To set a robot's tool axis to zero, a fitter lines up a dot on the turning tool flange with a fixed mark on the head; this part is that mark. Distances run forward from the head's front face and up from the tool axis. The head's top is flat, 42 mm up, with two M3 threads on the centre line, 6 and 15 mm behind the front face. A gear flange continues that top for 8 mm. The tool flange turns in front: 68 mm across from 26 to 36 mm ahead, then 50 mm across up to the tool's mounting face at 53 mm. The 3 mm dot is on the smaller rim, 40 mm ahead. The part must touch nothing that turns and stay behind the mounting face. It carries no load beyond knocks and wiping, among paint and water. 300 are needed a year.

The mark has to reach over the larger rim and come down close to the smaller one. A strip with a single right-angle bend does that. It is laser-cut from 2 mm S235 steel, bent and painted; if knocked, mild steel bends and can be set straight again.

The strip is 8 mm wide and lies flat on the head, held by two screws in 3.4 mm holes. With 0.4 mm of play in holes 9 mm apart, it can still turn by 2.5°, which puts the leg up to 2.4 mm to one side, over 5° of the tool axis. So the fitter sets the strip square to the gear flange's front edge before tightening the screws, and checks it again after a knock. It passes 8 mm above the larger rim. Its outer face is 45 mm ahead of the head, 8 mm short of the tool's mounting face.

The bent leg ends 27 mm above the axis, 2 mm off the smaller rim. That is close enough to read against the dot, which lies just behind the leg, and still clear of the turning flange. The bend's inner radius is 2 mm, one sheet thickness.

CAD program (build123d, mm):

```python
"""J6 pointer. x runs forward from the wrist's tilt axis, 55 mm behind the head's front face; z runs up from the tool axis."""

import math
from typing import NamedTuple
from build123d import *

SHOULDER_X, SHOULDER_Z = 170, 535
ARM_LENGTH = 730
ELBOW_OFFSET = 130
FOREARM_LENGTH = 1093
ARM_LEAN = 30
STOCK = 3
LEAD_IN = 0.5
BOSS_WALL, BOSS_DEEP = 5, 18  # round and behind a thread whose screw comes from the wet side, so that it stays blind
PITCH = {3: 0.5, 4: 0.7, 5: 0.8, 6: 1, 8: 1.25, 10: 1.5, 12: 1.75, 14: 2}
CLEARANCE = {3: 3.4, 4: 4.5, 5: 5.5, 6: 6.6, 8: 9, 10: 11, 12: 13.5, 14: 15.5}
COUNTERBORE = {3: 6.5, 4: 8, 5: 10, 6: 11, 8: 15, 10: 18, 12: 20, 14: 24}
CORD_GROOVE = 3.2
HEAD_HALF = 42
POINTER_X, POINTER_TIP, POINTER_WIDE, POINTER_SHEET = (34, 99), 27, 8, 2
X, Y, Z = Vector(1, 0, 0), Vector(0, 1, 0), Vector(0, 0, 1)


class Side(NamedTuple):
    """A flat face to sketch on or to machine: its two sketch axes, and the way out of the metal."""
    origin: Vector
    u: Vector
    v: Vector
    out: Vector

    def at(self, u=0, v=0, high=0):
        return self.origin + self.u * u + self.v * v + self.out * high

    def lifted(self, high):
        return self._replace(origin=self.at(high=high))

    def flipped(self):
        return self._replace(out=-self.out)

    def moved(self, place):
        origin = (place * Pos(self.origin)).position
        return Side(origin, *((place * Pos(self.origin + way)).position - origin for way in self[1:]))

    def place(self, u=0, v=0, high=0, turn=0):
        return Plane(self.at(u, v, high), self.u, self.out).location * Rot(0, 0, turn)


def side(way, level, about=(0, 0)):
    """The face that looks along way ("-Y") at that coordinate. It is sketched in the two other coordinates, from about."""
    axis, u, v = {"X": (X, Y, Z), "Y": (Y, X, Z), "Z": (Z, X, Y)}[way[1]]
    return Side(axis * level + u * about[0] + v * about[1], u, v, axis if way[0] == "+" else -axis)


def rectangle(u0, u1, v0, v1, radius=0):
    return [(u0, v0, radius), (u1, v0, radius), (u1, v1, radius), (u0, v1, radius)]


def centred(wide, high, radius=0, about=(0, 0)):
    return rectangle(about[0] - wide / 2, about[0] + wide / 2, about[1] - high / 2, about[1] + high / 2, radius)


def disc(diameter, about=(0, 0)):
    return centred(diameter, diameter, diameter / 2, about)


def legs(corners):
    """Each corner with its radius, and the directions in which the outline comes and goes."""
    points = [Vector(*corner[:2]) for corner in corners]
    for k, corner in enumerate(corners):
        yield points[k], sum(corner[2:]), (points[k] - points[k - 1]).normalized(), (points[(k + 1) % len(points)] - points[k]).normalized()


def hand_of(corners):
    """1 if an outline runs anticlockwise, else -1."""
    return math.copysign(1, sum(a[0] * b[1] - a[1] * b[0] for a, b in zip(corners, corners[1:] + corners[:1])))


def inset(corners, by, least=0):
    """An outline moved inward all round; rounded corners keep at least that radius."""
    hand, moved = hand_of(corners), []
    for point, radius, come, go in legs(corners):
        point += Z.cross(come + go) * (hand * by / (1 + come.dot(go)))
        moved.append((point.X, point.Y, radius and max(radius - by * hand * math.copysign(1, come.cross(go).Z), least)))
    return moved


def sketch(on, corners):
    """A face on a side, through corners (u, v) or (u, v, radius)."""
    if hand_of(corners) * on.u.cross(on.v).dot(on.out) < 0:
        corners = corners[::-1]
    bends = []
    for point, radius, come, go in legs(corners):
        half = math.radians(come.get_angle(go)) / 2
        reach, crown = radius * math.tan(half), (go - come).normalized() * (radius / math.cos(half) - radius) if radius else Vector()
        bends.append([on.at(p.X, p.Y) for p in (point - come * reach, point + crown, point + go * reach)])
    edges = []
    for before, (start, middle, end) in zip(bends[-1:] + bends, bends):
        if (start - before[2]).length > 1e-5:
            edges.append(Edge.make_line(before[2], start))
        if (end - start).length > 1e-5:
            edges.append(Edge.make_three_point_arc(start, middle, end))
    return Face(Wire(edges)).clean()


def lathe_sketch(on, corners, spot=(0, 0)):
    """A half section (radius, height) about the normal of a side, and that axis."""
    return sketch(Side(on.at(*spot), on.u, on.out, on.u.cross(on.out)), corners), Axis(on.at(*spot), on.out)


def prism(on, corners, high, below=0):
    return Solid.extrude(sketch(on.lifted(-below), corners), on.out * (high + below))


class Cut(NamedTuple):
    """A machining feature, measured down from a side. above: how much metal may stand over that side."""
    kind: str  # drill, tap, ream, sink, bore, groove, scallop: round, at spots; face, pocket, undercut, outside: spots are an outline
    on: Side
    spots: list
    size: float = 0
    depth: float = 0
    above: float = 0
    pitch: float = 0

    @property
    def drilled(self):
        """Diameter and depth of the drill that goes first."""
        return {"tap": (round(self.size - self.pitch + 0.01, 1), self.depth + 2.5 * self.pitch), "ream": (self.size - (0.2 if self.size < 13 else 0.5), self.depth + 1.5)}.get(self.kind, (self.size, self.depth))

    def moved(self, place):
        return self._replace(on=self.on.moved(place))

    def solids(self):
        if self.kind == "face" and self.size:  # a ring: size is its inner diameter
            return prism(self.on, self.spots, self.above).cut(prism(self.on, disc(self.size), self.above + 1, 1)).solids()
        if self.kind in ("face", "pocket", "undercut"):
            return [prism(self.on, self.spots, self.above, self.depth)]
        if self.kind == "outside":
            return prism(self.on, inset([c[:2] for c in self.spots], -self.size), self.above, self.depth).cut(prism(self.on, self.spots, self.above + 1, self.depth + 1)).solids()
        r, top = self.size / 2, self.above
        section = [(0, top), (r, top), (r, -self.depth)]
        if self.kind in ("bore", "ream"):
            section[1:2] = [(r + LEAD_IN, top)] * bool(top) + [(r + LEAD_IN, 0), (r, -LEAD_IN)]
        if self.kind in ("drill", "tap", "ream"):
            d, deep = self.drilled
            section += [(d / 2, -self.depth), (d / 2, -deep)] * (self.kind != "drill") + [(0, -deep - 0.3 * d)]
        elif self.kind == "groove":
            section = rectangle(r - CORD_GROOVE / 2, r + CORD_GROOVE / 2, -self.depth, top)
        else:
            section += [(0, -self.depth)]
        return [Solid.revolve(face, 360, axis) for face, axis in (lathe_sketch(self.on, section, spot) for spot in self.spots)]


def drill(on, spots, d, depth, above=0):
    return Cut("drill", on, spots, d, depth, above)


def tap(on, spots, d, depth, above=0, pitch=0):
    return Cut("tap", on, spots, d, depth, above, pitch or PITCH[d])


def sink(on, spots, d, depth, above=0):
    return Cut("sink", on, spots, d, depth, above)


def machine(cuts):
    """Inside a BuildPart: takes the cuts off."""
    if cuts:
        add([solid for cut in cuts for solid in cut.solids()], mode=Mode.SUBTRACT, clean=False)


class Screws(NamedTuple):
    """A set of screws in the frame of a link. on is the face of the tapped piece; the heads bear grip above it."""
    link: str
    on: Side
    spots: list
    d: int
    length: int
    grip: float
    standard: str = "ISO4762"

    @property
    def name(self):
        return f"{'Screw' if self.standard == 'ISO4762' else 'Button screw'} M{self.d}x{self.length}"

    @property
    def seat(self):
        return self.on.lifted(self.grip)

    def tapped(self, through=0):
        return tap(self.on, self.spots, self.d, through + 2 * PITCH[self.d] if through else math.ceil(self.length - self.grip + 1.5 * PITCH[self.d]))

    def clear(self, from_below=False):
        return drill(self.on.flipped() if from_below else self.seat, self.spots, CLEARANCE[self.d], self.grip + 0.5)

    def sunk(self, above, d=0):
        return sink(self.seat, self.spots, d or COUNTERBORE[self.d], 0, above)

    def bosses(self, wall=BOSS_WALL):
        """The metal that a core leaves behind the tapped face."""
        return [prism(self.on, disc(self.d + 2 * wall, spot), STOCK + 1, BOSS_DEEP) for spot in self.spots]

    def holes(self):
        """Clearance holes right through every plate and gasket under the heads."""
        return sink(self.seat, self.spots, CLEARANCE[self.d], self.grip)

    def places(self):
        return [LINKS[self.link] * self.seat.place(*spot) for spot in self.spots]


ARM = Pos(SHOULDER_X, 0, SHOULDER_Z) * Rot(0, -ARM_LEAN, 0)
ELBOW = ARM * Pos(0, 0, ARM_LENGTH)
FOREARM = ELBOW * Pos(0, 0, ELBOW_OFFSET)
HEAD = FOREARM * Pos(FOREARM_LENGTH, 0, 0)
LINKS = {"base": Pos(), "turret": Pos(), "J1 input": Pos(), "J1 rotor": Pos(), "J2 rotor": Pos(), "arm": ARM, "elbow": ELBOW, "J3 rotor": ELBOW,
         "forearm": FOREARM, "head": HEAD, "J6 rotor": HEAD, "flange": HEAD}
POINTER_SCREWS = Screws("head", side("+Z", HEAD_HALF), [(POINTER_X[0] + 6, 0), (POINTER_X[0] + 15, 0)], 3, 8, POINTER_SHEET)


def through(on, spots, d, pitch, thick):
    return tap(on.lifted(thick), spots, d, thick + 2 * pitch, pitch=pitch)


def bent(on, path, thick, wide):
    """A strip that is bent along its middle line, at an inner radius of one thickness, and reaches wide from a side."""
    points, flanks = [Vector(*p) for p in path], []
    for way in (1, -1):
        flank = []
        for k, point in enumerate(points):
            come, go = (points[max(k, 1)] - points[max(k, 1) - 1]).normalized(), (points[min(k + 1, len(path) - 1)] - points[min(k + 1, len(path) - 1) - 1]).normalized()
            corner, turn = point + Z.cross(come + go) * (way * thick / 2 / (1 + come.dot(go))), round(come.cross(go).Z)
            flank.append((corner.X, corner.Y, abs(turn) * thick * (1.5 - 0.5 * way * turn)))
        flanks += flank[::way]
    return prism(on, flanks, wide)


POINTER_PATH = [(POINTER_X[0], HEAD_HALF + POINTER_SHEET / 2), (POINTER_X[1], HEAD_HALF + POINTER_SHEET / 2), (POINTER_X[1], POINTER_TIP)]

with BuildPart() as pointer:
    add(bent(side("+Y", -POINTER_WIDE / 2), POINTER_PATH, POINTER_SHEET, POINTER_WIDE))
    machine([POINTER_SCREWS.holes()])

result = pointer.part
```
